Two side guides centre a paper stack and are each slid by hand along a beam 40 mm wide, whose flat top has a slot for an M5 nut along its middle. Each needs a carrier, 60 a year, that holds an 8 mm guide plate upright by two M5 threads, 30 apart and 28 above the beam's top, brings the plate's inner face anywhere from 30 to 105 mm off the centre, locks by a thumb screw from above, and doesn't let the plate swing, although it reaches 229 mm out from the beam's middle. At the centre a block 64 wide along the beam and 17 high sits on its top and overhangs it by 30 on both sides; the plate's lower edge, 19 above the beam's top there, passes over it. Under the overhang, a fork on one of the beam's sides reaches 20 to either side of the centre and up to 10 below the beam's top. The side plates stand 160 off the centre.

Swing is the problem, because any play at the beam is magnified at the end of a long plate. The carrier straddles the beam with two lips, 40.2 mm apart and 8 deep. Over the body's 26 mm alone, that 0.2 mm of play would let the guide's end move 229 x 0.2 / 26 = 1.8 mm to either side.

So the lips run on for 31 mm beneath the central block's overhang. At 57 mm long they cut the swing to 0.8 mm to either side. Their tops are relieved by 0.5 mm there to pass under the block, and with both carriers fully in, the lips still end 1 mm short of the centre.

The 26 mm body lets the guide's face go from 24 to 126 mm off the centre. Two M5 screws sit in counterbores 17.5 deep, and a plain hole through the 35 mm height passes the thumb screw. It is milled from 6061, with the gap between the lips squared afterwards.

CAD program (CadQuery, mm):

```python
"""Guide rider. Straddles the beam, and carries a guide plate's outer face on z = 0. y points up from the beam's top, and z along the beam, away from the centre. Its lips run on under the central block, so that it doesn't cock."""

import cadquery as cq

CLEAR = {3: 3.4, 4: 4.5, 5: 5.5, 6: 6.6, 8: 9}  # ISO 273
SINK = {4: 7.5, 5: 9.5, 6: 11, 8: 14.5}  # counterbores for ISO 4762
RIDER = (54, 35, 26)
RIDER_LIP = 8
RIDER_PRONG = 31
RIDER_SINK, RIDER_SCREWS = 17.5, [(-15, 28), (15, 28)]

(long, high, wide), inside = RIDER, 40.2

lips = (
    cq.Workplane("XY", origin=(0, -RIDER_LIP / 2, -RIDER_PRONG))
    .pushPoints([(-(long + inside) / 4, 0), ((long + inside) / 4, 0)])
    .rect((long - inside) / 2, RIDER_LIP)
    .extrude(wide + RIDER_PRONG)
)
gap = cq.Workplane("XY", origin=(0, -0.25, -RIDER_PRONG)).rect(long, 0.5).extrude(RIDER_PRONG)

rider = (
    cq.Workplane("XY")
    .box(long, high, wide, centered=(True, False, False))
    .union(lips.cut(gap))
    .copyWorkplane(cq.Workplane("XY", origin=(0, 0, wide)))
    .pushPoints(RIDER_SCREWS)
    .cboreHole(CLEAR[5], SINK[5], RIDER_SINK)
    .copyWorkplane(cq.Workplane("ZX", origin=(0, high, wide / 2)))
    .hole(CLEAR[5], high)
)

result = rider
```
